At the end of each drone arm, one part must carry the motor, house its speed controller and sit on the arm tube. Datum: rotor axis and tube axis; x points outward, z up, in mm.

- Tube: 35 outside, ends at x = -72.7, with a hole in its underside at x = -93 for an M4 screw that keeps the rotor upright.
- A separate cap clamps the tube from above with four M4 screws at x = -103 and -83, y = ±24.5. It reaches out to x = -49 and, on a foam gasket, roofs the wires' way out of the tube.
- Motor foot: at z = -10, 86 across, four M4 threads on a 40 circle at 45 degrees; leads come down at x = 32, through a rubber grommet for a 14 mm hole.
- Controller: 42 x 46 x 14, centred at x = -11, standing on a lid at z = -32, with a 5 thick pad on top.
- The lid is held by four M3 screws, 40 from the axis at 45 degrees; the outer two also hold a guard. It shuts the part from below on a foam gasket, back to the tube's end.
- Wires run from tube to controller.
- 147 N upward thrust; mist and washing; 18,000 a year.

Controller and pad need 14 + 5 = 19 mm of height. The pod is an upturned cup with its rim at z = -32 and a 3 mm roof under the motor, which leaves just that. The outside radius is 46 mm at the rim.

An A380 die casting gives thin walls, conducts heat and takes threads. Walls are 3 mm with 2 degrees of draft, so the cup draws straight off its core. Threads are tapped afterwards, and paint protects the metal.

A neck runs back to a half-round saddle for the tube, with its top face 0.5 mm below the tube's axis so that the cap can pull down. Thrust puts 147 N x 93 mm = 13.7 N m into it. The saddle screws have 8 mm of thread in their bosses. Between pod and tube the neck is open on top, a well where the wires drop to the controller. A small boss underneath takes the M4 screw that stops the tube turning.

The part in CadQuery (millimetres):

```python
"""Motor mount."""

from math import cos, radians, sin, tan
import cadquery as cq


def polar(r, angle):
    """The point r out at that angle."""
    return (r * cos(radians(angle)), r * sin(radians(angle)))


def slope(angle):
    return tan(radians(angle))


ROTOR_R = 824
FOLD_R = 468
FOLD_RANGE = 120
CLEARANCE = {3: 3.4, 4: 4.5, 5: 5.5}  # ISO 273, medium
CLAMP_GAP = 0.5
OUTER_D = 35
TUBE_WALL = 2
LUG_R = 10
FOLD_WALL = 4
FOLD_FACE = LUG_R * slope(FOLD_RANGE / 2)  # along the arm, from its fold pin to the hinge's wall
FOLD_SEAT = FOLD_FACE + FOLD_WALL  # from the fold pin to the tube's inner end
OUTER_L = 262
TUBE_END = FOLD_R + FOLD_SEAT + OUTER_L - ROTOR_R
POD_R, POD_TOP, POD_RIM, POD_WALL, POD_DRAFT = 46, -10, -32, 3, 2
NECK_END, SADDLE_START = -49, -110
SADDLE_SCREWS = [(x, y) for x in (-103, -83) for y in (-24.5, 24.5)]
MOTOR_SCREWS = [polar(20, a) for a in range(45, 360, 90)]  # four M4 on 40
POD_SCREWS = [polar(40, a) for a in (45, -45, 135, -135)]  # the first two also hold the guard
PHASE_X = 32
PHASE_HOLE = 14
POD_KEY_X, POD_KEY_Z = -93, -23.5  # a screw under the saddle enters the tube and keeps the rotor upright


def pad(x0, x1, half, start, end, draft, r=0):
    """A block with corners of radius r that narrows by its draft from height start to height end."""

    def outline(z, by):
        drawn = cq.Sketch().rect(x1 - x0 - 2 * by, 2 * (half - by))
        if r:
            drawn = drawn.vertices().fillet(r).reset()
        return drawn.moved(cq.Location(cq.Vector((x0 + x1) / 2, 0, z)))

    last = outline(end, abs(end - start) * slope(draft))
    return cq.Workplane("XY").placeSketch(outline(start, 0), last).loft(ruled=True)


def boss(d, z, length, draft, points=((0, 0),)):
    """Round bosses, up or down from height z, that narrow by their draft."""
    height = abs(length)
    cone = cq.Solid.makeCone(d / 2, d / 2 - height * slope(draft), height, dir=cq.Vector(0, 0, length))
    return (
        cq.Workplane("XY", origin=(0, 0, z))
        .pushPoints(list(points))
        .eachpoint(lambda loc: cone.moved(loc), True)
    )


def drill(points, z, d, depth):
    """Flat-bottomed holes, up or down from height z."""
    return cq.Workplane("XY", origin=(0, 0, z)).pushPoints(points).circle(d / 2).extrude(depth)


SADDLE_R = OUTER_D / 2 + POD_WALL
NECK_W = SADDLE_R + 1.5  # half width at the rim
NECK_BACK = cq.Plane(
    origin=(TUBE_END - 1.5, 0, 0), xDir=(0, 1, 0), normal=(1, 0, slope(3))
)  # the die's halves shut along this face


def pod_room():
    """The controller's room under the motor, and the cable's way up to the tube."""
    half = NECK_W - POD_WALL
    return (
        boss(2 * (POD_R - POD_WALL), POD_RIM, POD_TOP - POD_WALL - POD_RIM, POD_DRAFT)
        .union(pad(TUBE_END + 2.5, 0, half, POD_RIM, POD_TOP - POD_WALL, POD_DRAFT + 0.5))
        .union(pad(TUBE_END + 2.5, NECK_END - 2, half, POD_RIM, -CLAMP_GAP, POD_DRAFT + 0.5))
    )


saddle = (
    cq.Workplane("YZ", origin=(SADDLE_START - 1, 0, 0))
    .circle(SADDLE_R)
    .extrude(50)
    .union(pad(SADDLE_START - 1, TUBE_END - 4, 40, 0, -CLAMP_GAP - POD_WALL, 2))
    .intersect(pad(SADDLE_START, TUBE_END + 6, 30.5, -CLAMP_GAP, -SADDLE_R - 1, POD_DRAFT, 4))
    .union(boss(9, -CLAMP_GAP, -8, POD_DRAFT, SADDLE_SCREWS))
    .union(boss(9, POD_KEY_Z, 5, -POD_DRAFT, [(POD_KEY_X, 0)]))
)

mount = (
    boss(2 * POD_R, POD_RIM, POD_TOP - POD_RIM, POD_DRAFT)
    .union(pad(SADDLE_START, 0, NECK_W, POD_RIM, POD_TOP, POD_DRAFT))
    .union(pad(SADDLE_START, NECK_END + 1, NECK_W, POD_RIM, -CLAMP_GAP, POD_DRAFT))
    .intersect(cq.Workplane(NECK_BACK).rect(200, 200).extrude(200))
    .union(saddle)
    .cut(pod_room())
)

# the tube's seat, and the cable's way into the tube
tube_end = cq.Workplane("YZ", origin=(TUBE_END, 0, 0))
mount = mount.cut(tube_end.circle(OUTER_D / 2).extrude(-50))
mount = mount.cut(tube_end.circle(OUTER_D / 2 - TUBE_WALL).extrude(5))

mount = (
    mount.union(boss(7, POD_RIM, POD_TOP - POD_RIM - 1, -POD_DRAFT, POD_SCREWS))
    .cut(boss(CLEARANCE[4], POD_TOP - POD_WALL, POD_WALL, -3, MOTOR_SCREWS))
    .cut(boss(PHASE_HOLE, POD_TOP - POD_WALL, POD_WALL, -3, [(PHASE_X, 0)]))
    .cut(drill(SADDLE_SCREWS, -CLAMP_GAP, 4, -12))
    .cut(drill(POD_SCREWS, POD_RIM, 3, 8))
    .cut(drill([(POD_KEY_X, 0)], POD_KEY_Z, 4, 8))
)

result = mount
```
